Each expendable base of a seabed seismometer carries a rod of the customer's own, 8 mm bright bar, which lies level and must not slide or turn under its own weight and the bottom current. The base is a 6 mm steel plate with two 9 mm holes, 72 mm apart. Taking the point midway between them on the plate's upper face as datum, the rod crosses the line of the holes at a right angle, 25 mm to one side and 25 mm up. The crew fits the rod on deck with one hand tool, and the clamp then stays in the sea for good; six are needed a year.

The rod needs a grip that one screw closes, so I use a slit block. It is sawn from 6061-T6 flat bar, 95 x 25 x 45 mm, then drilled, slit, tapped and painted, with the eye plugged, since paint in it would keep the rod out; six a year need nothing more.

An 8 mm eye takes the rod, and a 3 mm slit runs from the far end through the eye and stops 6 mm short of the near end. An M6 screw 43 mm from the eye pulls the halves together. It passes freely through the upper half, threads into the lower, and its head sits in an 11 mm counterbore 7 mm deep, out of the way of ropes.

Two M8 threads, 16 mm deep, take bolts from under the plate. Their drillings end 3.7 mm below the slit, so they don't break into it. An eye at the slit's root would close by only hundredths of a millimetre, so the rod would have to be true to size. Bright bar needn't be: it may be 0.09 mm under size and a drilled eye 0.1 over, which would leave the rod loose. So the slit runs on 12.5 mm past the eye's edge; the 6 mm neck that this leaves bends at about 1 kN on the screw, and an M6 pulls several. To take up the whole 0.19 mm at the eye, the halves close by 0.6 mm at the screw, of the slit's 3.

CAD program (CadQuery, mm):

```python
"""Clamp block. A slit clamp for an 8 mm rod."""

import cadquery as cq

BLOCK_L = 95
BLOCK_W = 25
BLOCK_H = 45
BLOCK_NECK = 6  # left by the slit behind the eye; the screw bends it, so the eye closes on an undersize rod
BLOCK_SLIT, BLOCK_SLIT_Z, BLOCK_EYE, BLOCK_EYE_X, BLOCK_SCREW_X, BLOCK_SINK, BLOCK_BOLT_PITCH = 3, 25, 8, -25, 18, (11, 7), 72
PITCH = {2: 0.4, 2.5: 0.45, 3: 0.5, 4: 0.7, 5: 0.8, 6: 1, 8: 1.25, 10: 1.5, 12: 1.75, 16: 2}
CLEAR = {2.5: 2.9, 3: 3.4, 4: 4.5, 5: 5.5, 6: 6.6, 8: 9, 12: 13, 16: 17, 18: 20}


def core(d, pitch=None):
    """The tap drill of a metric thread."""
    return round((d - (pitch or PITCH[d])) * 10 + 0.01) / 10


def core_depth(d, depth, pitch=None):
    return depth + 3 * (pitch or PITCH[d])


BLOCK_BOLTS = [(side * BLOCK_BOLT_PITCH / 2, 0) for side in (-1, 1)]

eye = (
    cq.Workplane("XZ")
    .center(BLOCK_EYE_X, BLOCK_SLIT_Z)
    .circle(BLOCK_EYE / 2)
    .extrude(BLOCK_W, both=True)
)
slit = (
    cq.Workplane("XZ")
    .center(BLOCK_NECK, BLOCK_SLIT_Z)
    .rect(BLOCK_L, BLOCK_SLIT)
    .extrude(BLOCK_W, both=True)
)
bolts = cq.Workplane("XY").pushPoints(BLOCK_BOLTS)

block = (
    cq.Workplane("XY")
    .box(BLOCK_L, BLOCK_W, BLOCK_H, centered=(True, True, False))
    .cut(eye)
    .cut(slit)
    .faces(">Z")
    .workplane(origin=(BLOCK_SCREW_X, 0, BLOCK_H))
    .hole(6)
    .faces(">Z")
    .workplane(origin=(BLOCK_SCREW_X, 0, BLOCK_H))
    .cboreHole(CLEAR[6], BLOCK_SINK[0], BLOCK_SINK[1], BLOCK_H - BLOCK_SLIT_Z)
    .cut(bolts.circle(4).extrude(16))  # M8
    .cut(bolts.circle(core(8) / 2).extrude(core_depth(8, 16), combine=False))  # drilled three pitches deeper
)

result = block
```
